The back of a toy robot's white head gets a black cap over its top, which carries on a matching cap on the front half across the head's seam. From the floor, the centreline and the seam plane, the bare head peaks at 218.9 mm on the centreline and falls to about 212 mm at 24.5 mm out, stands 0.7 mm proud there of the rest, which is 33 mm deep at mid-height, and has a wall of 2.5 mm with two fore-and-aft holes of 2.15 mm, 10.5 mm out and 210.5 mm up. The front cap's edge reaches the seam between 24 and 25 mm out, two open screw wells, 5.7 mm wide at the mouth, lie 22 mm out and 201.5 mm up, the cap takes scuffs on rugs and in tumbles (toppled backward onto a flat floor, the robot lies on its wheels and the white back of its head, and the cap stays 2 mm clear), and 100,000 are made a year.

Rugs and tumbles would soon rub paint off the top of the head, so the cap is a separate shell of black ABS, injection moulded. It is 1.05 mm thick: it follows the head at 0.05 mm for the glue and stands 1.1 mm proud.

At the seam its edge runs out where the front cap's does, and it stops 0.05 mm short of the plane. From there the lower edge drops to 204 mm in the middle. Over the screw wells it stays well above them, so the head can be opened with the cap in place.

Two plain 2 mm pegs locate it and point straight forward, in line with the mould's opening. They end close to the head's inner face, so hardly anything sticks into the room inside. Glue holds the cap, which means that it can be fitted after the head is closed.

CAD program (build123d, mm):

```python
"""Crown rear."""

import math
from bisect import bisect
from functools import cache
from itertools import accumulate
from build123d import *

FRONT, REAR = -1, 1  # the way a body or head shell faces along y
LEFT, RIGHT = 1, -1  # the robot's own sides along x
DRAFT = 1.0
SEAM_DRAFT = 2.5  # sculpted skins where they meet at a seam
END_DRAFT = 1.5  # their flat ends
GLUE_GAP = 0.05
TRIM = 1.2  # black trims stand so high on their shell; the head's caps stand 0.1 lower
PEG_D = 2.0
LEAD_IN = 0.3


def two_sided(*rows):
    return tuple((-u, *rest) for u, *rest in rows[:0:-1]) + rows


RELIEF = 0.7
HEAD = two_sided((0, 152, 218.2, 33, 2.3), (14, 153.7, 216.4, 31.5, 2.3), (24.5, 158, 211.2, 26.8, 2.25), (31, 164.5, 204.8, 20.5, 2.1), (36, 174.3, 194.7, 10.5, 2))
CROWN = {FRONT: ((12.2, 197.3), (14, 203, 0), (18, 208.3, 0), (24.3, 212.3), (27, 216.2), (20, 225)),
         REAR: ((14, 204), (19, 207.3, 0), (24.3, 212.3), (27, 216.2), (20, 225))}
CROWN_PEG = (10.5, 210.5)
CROWN_CREST, CREST_SHIFT = ((8, 200.2), (10, 205.5, 0), (15, 211), (17, 225)), (0, -0.9, -0.35)  # the front cap's raised middle, which fades toward the top
CROWN_BAR = (4, 11.3, 197.7, 199.4)  # the front cap's bars, beside its window
WINDOW = ((3.7, 195.8), (6.7, 205), (6, 206.8))
X, Y, Z = Vector(1, 0, 0), Vector(0, 1, 0), Vector(0, 0, 1)


def tan(degrees):
    return math.tan(math.radians(degrees))


def polar(r, degrees):
    return r * math.cos(math.radians(degrees)), r * math.sin(math.radians(degrees))


def facing(side):
    """The axes of a body or head shell: across, up, and out of its mould."""
    return X, Z, Y * side


def spot(axes, u, v, h):
    return axes[0] * u + axes[1] * v + axes[2] * h


def both(*points):
    return [(s * u, v) for u, v in points for s in (LEFT, RIGHT)]


def flipped(outline, s=-1):
    return tuple((s * u, *rest) for u, *rest in outline)


def whole(half):
    """A symmetric outline from its half."""
    return tuple(half) + flipped([p for p in half if p[0]])[::-1]


@cache
def slopes(rows):
    rates = [[(q - p) / (b[0] - a[0]) for p, q in zip(a, b)] for a, b in zip(rows, rows[1:])]
    return [rates[0], *([2 * p * q / (p + q) if p * q > 0 else 0 for p, q in zip(a, b)] for a, b in zip(rates, rates[1:])), rates[-1]]


def between(rows, u):
    """The row at u, on curves through the given rows that never overshoot them."""
    u = min(max(u, rows[0][0]), rows[-1][0])
    k = min(bisect([row[0] for row in rows], u), len(rows) - 1) - 1
    step = rows[k + 1][0] - rows[k][0]
    t = (u - rows[k][0]) / step
    return [(1 - t) ** 2 * ((1 + 2 * t) * a + t * step * p) + t * t * ((3 - 2 * t) * b + (t - 1) * step * q)
            for a, b, p, q in zip(rows[k], rows[k + 1], slopes(rows)[k], slopes(rows)[k + 1])][1:]


def section(rows, u, grow):
    """Middle, half width, depth, fullness and lean of a skin that is grown (or shrunk) all round."""
    near = [(between(rows, u + along), across) for along, across in (polar(grow, a) for a in range(0, 181, 10))]
    pick = max if grow > 0 else min
    low, high, depth = (pick(s * row[k] + across for row, across in near) for k, s in enumerate((-1, 1, 1)))
    half = (high + low) / 2
    return (high - low) / 2, half, depth, between(rows, u)[3], min(tan(SEAM_DRAFT) * depth, half / 2)


def height(rows, u, v, grow=0.0):
    """How far a skin stands from the seam at u, v."""
    middle, half, depth, n, lean = section(rows, u, grow)
    r = 0.0
    for step in (0.5 ** k for k in range(1, 14)):
        r += step * ((half - lean * (r + step)) * (1 - (r + step) ** n) ** (1 / n) > abs(v - middle))
    return (depth + 1) * r - 1


def spaced(places, steps, count):
    """count places that lie at even steps along a curve."""
    run = [0, *accumulate(steps)]
    picks = [(min(bisect(run, s := run[-1] * k / (count - 1)), len(steps)) - 1, s) for k in range(count)]
    return [places[i] + (places[i + 1] - places[i]) * (s - run[i]) / steps[i] for i, s in picks]


@cache
def arch(n, aspect):
    """Points at even steps over a half superellipse."""
    point = lambda t: (math.copysign(abs(math.cos(t)) ** (2 / n), math.cos(t)), round(abs(math.sin(t)), 12) ** (2 / n))
    turns = [math.pi * (1 - math.cos(k * math.pi / 200)) / 2 for k in range(201)]
    fine = [(v, h * aspect) for v, h in map(point, turns)]
    return [point(t) for t in spaced(turns, [math.dist(a, b) for a, b in zip(fine, fine[1:])], 15)]


def skin(rows, axes, grow=0.0):
    """A half body lofted through its rows; it reaches 1 mm past the seam, and its ends have draft."""
    first, last = rows[0][0] - grow, rows[-1][0] + grow
    fine = [first + (last - first) * k / 60 for k in range(61)]
    sizes = [section(rows, u, grow)[1:3] for u in fine]
    steps = [math.hypot(fine[1] - first, max(abs(p - q) for p, q in zip(a, b))) for a, b in zip(sizes, sizes[1:])]
    wires = []
    for u in spaced(fine, steps, min(max(round(sum(steps) / 5), 7), 17)):
        middle, half, depth, n, lean = section(rows, u, grow)
        shear = tan(END_DRAFT) * (1 - 2 * (u - first) / (last - first))
        at = lambda v, h: spot(axes, u + shear * h, middle + v, h)
        points = [at((half - lean * h) * v, (depth + 1) * h - 1) for v, h in arch(n, (depth + 1) / half)]
        step = sum((a - b).length for a, b in zip(points, points[1:])) / 14
        ends = [(at(-lean, way * (depth + 1)) - at(0, 0)).normalized() * step for way in (1, -1)]
        wires.append(Wire([Edge.make_spline(points, ends, parameters=list(range(15)), scale=False), Edge.make_line(points[-1], points[0])]))
    return Solid.make_loft(wires)


def inset(outline, by):
    """The outline moved inward."""
    ring = [Vector(*p[:2]) for p in outline]
    turn = math.copysign(1, sum(a.cross(b).Z for a, b in zip(ring, ring[1:] + ring[:1])))
    normals = [Z.cross(b - a).normalized() * turn for a, b in zip(ring, ring[1:] + ring[:1])]
    moved = [p + (a + b) * (by / max(1 + a.dot(b), 0.4)) for p, a, b in zip(ring, normals[-1:] + normals, normals)]
    return tuple((p.X, p.Y, *old[2:]) for p, old in zip(moved, outline))


def loop(outline, axes, level):
    """The outline as a wire, at one height or lying on a skin."""
    corners = [k for k, p in enumerate(outline) if len(p) == 2]
    edges = []
    for a, b in zip(corners, corners[1:] + [corners[0] + len(outline)]):
        run = [outline[k % len(outline)][:2] for k in range(a, b + 1)]
        if callable(level) and len(run) == 2:
            run = [[p + (q - p) * k / 4 for p, q in zip(*run)] for k in range(5)]
        points = [spot(axes, u, v, level(u, v) if callable(level) else level) for u, v in run]
        knots = [0, *accumulate(math.dist(p, q) for p, q in zip(run, run[1:]))]
        edges.append(Edge.make_line(*points) if len(run) == 2 else Edge.make_spline(points, parameters=[k / knots[-1] for k in knots]))
    return Wire(edges)


def prism(outline, axes, low=-1.0, high=45.0, draft=DRAFT, true_at=None):
    """The outline drawn out of the mould; it narrows by the draft, and is true to size at true_at."""
    true_at = low if true_at is None else true_at
    if not draft:
        return Solid.extrude(Face(loop(outline, axes, low)), axes[2] * (high - low))
    return Solid.make_loft([loop(inset(outline, (h - true_at) * tan(draft)), axes, h) for h in (low, high)], ruled=True)


def oblong(u0, u1, v0, v1):
    return (u0, v0), (u1, v0), (u1, v1), (u0, v1)


def turned(profile, plane=Plane.XY):
    """A profile of radii and heights, revolved about the plane's z."""
    axes = plane.x_dir, plane.z_dir, plane.y_dir
    return Solid.revolve(Face(loop(profile, axes, 0)), 360, Axis((0, 0, 0), plane.z_dir)).translate(plane.origin)


def peg(axes, at, tip, root):
    """A plain peg under a trim, with a lead-in."""
    r, plane = PEG_D / 2, Plane(spot(axes, *at, tip), z_dir=axes[2], x_dir=axes[0])
    return turned(((0, 0), (r - LEAD_IN, 0), (r, LEAD_IN), (r, root - tip), (0, root - tip)), plane)


@cache
def helmet(side, grow=0.0):
    return skin(HEAD, facing(side), grow)


def on_helmet(x, z, grow=0.0):
    return height(HEAD, x, z, grow)


def on_brow(x, z, grow=0.0):
    return on_helmet(x, z, grow + RELIEF)


side = REAR

axes, top = facing(side), RELIEF + TRIM - 0.1
with BuildPart() as part:
    add(prism(whole(CROWN[side]), axes, GLUE_GAP, 40, true_at=27))
    add(helmet(side, RELIEF + GLUE_GAP), mode=Mode.SUBTRACT)
    add([peg(axes, at, on_brow(*at, -2.2), 35) for at in both(CROWN_PEG)])
    add(helmet(side, top), mode=Mode.INTERSECT)
    if side == FRONT:
        raised = [helmet(side, top).translate(CREST_SHIFT) & prism(whole(CROWN_CREST), axes, 2, 40, true_at=27)]
        raised += [helmet(side, top + 0.6) & prism(flipped(oblong(*CROWN_BAR), s), axes, 25, 36, 3, 32) for s in (LEFT, RIGHT)]
        add([panel - helmet(side, top - 0.6) for panel in raised])
        add(prism(inset(whole(WINDOW), -0.15), axes, 20, 40, 0), mode=Mode.SUBTRACT)

result = part.part
```
